Background: a two-blade folding propeller needs a hub that joins both blade hinges to the motor. Heights are from the motor's flat top.

Requirements:
- Motor: 4 mm pilot, 4 mm high, on the axis; four M3 threads on an 18 mm circle.
- Blades: eyes 16 mm across and 6 mm thick, pivoting 24 mm either side of the axis, free to swing 90° each way. Each eye has a 0.8 mm washer above and below and a spring washer that works in 0.6 mm.
- Each pivot is a 4 mm shoulder screw with an M3 end. A separate bar above the blades holds its upper end and rests on the hub.
- Each blade pulls outward with 986 N at 6,500 rpm. Motor torque 0.8 N m.
- Outdoors; low mass; 800 a year.

Two blades pulling 986 N against each other make this a tension link, so it is milled in one piece from 6061.

A leaf 5.5 mm thick and 14 mm wide runs under both blades. A block in the middle rises to 13.7 mm and carries the bar. The space between leaf and bar is then 8.2 mm: the 6 mm eye, two washers and 0.6 mm for the spring. The block is 30 mm long, and its ends stay 1 mm clear of the eyes.

Each shoulder is sunk 1.5 mm into the leaf, above the M3 thread. With the bar holding the other end, the thread is not bent. The hub takes about 540 N of the pull, so the seat sees 540 / (4 × 1.5) = 90 MPa.

Beside the pilot the block is waisted to 8 mm through its full height. That leaves 4 × 13.7 = 55 mm², or 18 MPa if the hub took the whole pull alone.

The model, in build123d:

```python
"""Propeller hub."""

from build123d import *

CLEAR = {2.5: 2.9, 3: 3.4}
PILOT_D = 4
BLADE_PIVOT_R, HUB_W, HUB_T, HUB_BLOCK, HUB_SCREW_R = 24, 14, 5.5, 15, 9
HUB_WAIST, HUB_SCOOP_L, HUB_SCOOP_R = 8, 24, 4.2
ROOT_T = 6
WASHER_T = 0.8
WAVE_GAP = 0.6
HUB_H = HUB_T + 2 * WASHER_T + ROOT_T + WAVE_GAP
SHOULDER_D = 4
SHOULDER_SINK = 1.5

with BuildPart() as part:
    with BuildSketch():
        SlotCenterToCenter(2 * BLADE_PIVOT_R, HUB_W)
    extrude(amount=HUB_T)
    with BuildSketch():
        Rectangle(2 * HUB_BLOCK, HUB_W)
    extrude(amount=HUB_H)
    with BuildSketch(), GridLocations(0, HUB_WAIST + 2 * HUB_SCOOP_R, 1, 2):
        SlotOverall(HUB_SCOOP_L, 2 * HUB_SCOOP_R)
    extrude(amount=HUB_H, mode=Mode.SUBTRACT)
    Hole(PILOT_D / 2)
    with PolarLocations(HUB_SCREW_R, 2):
        Hole(CLEAR[3] / 2)
    with Locations((0, 0, HUB_T)), PolarLocations(BLADE_PIVOT_R, 2):
        CounterBoreHole(1.5, SHOULDER_D / 2, SHOULDER_SINK)

result = part.part
```
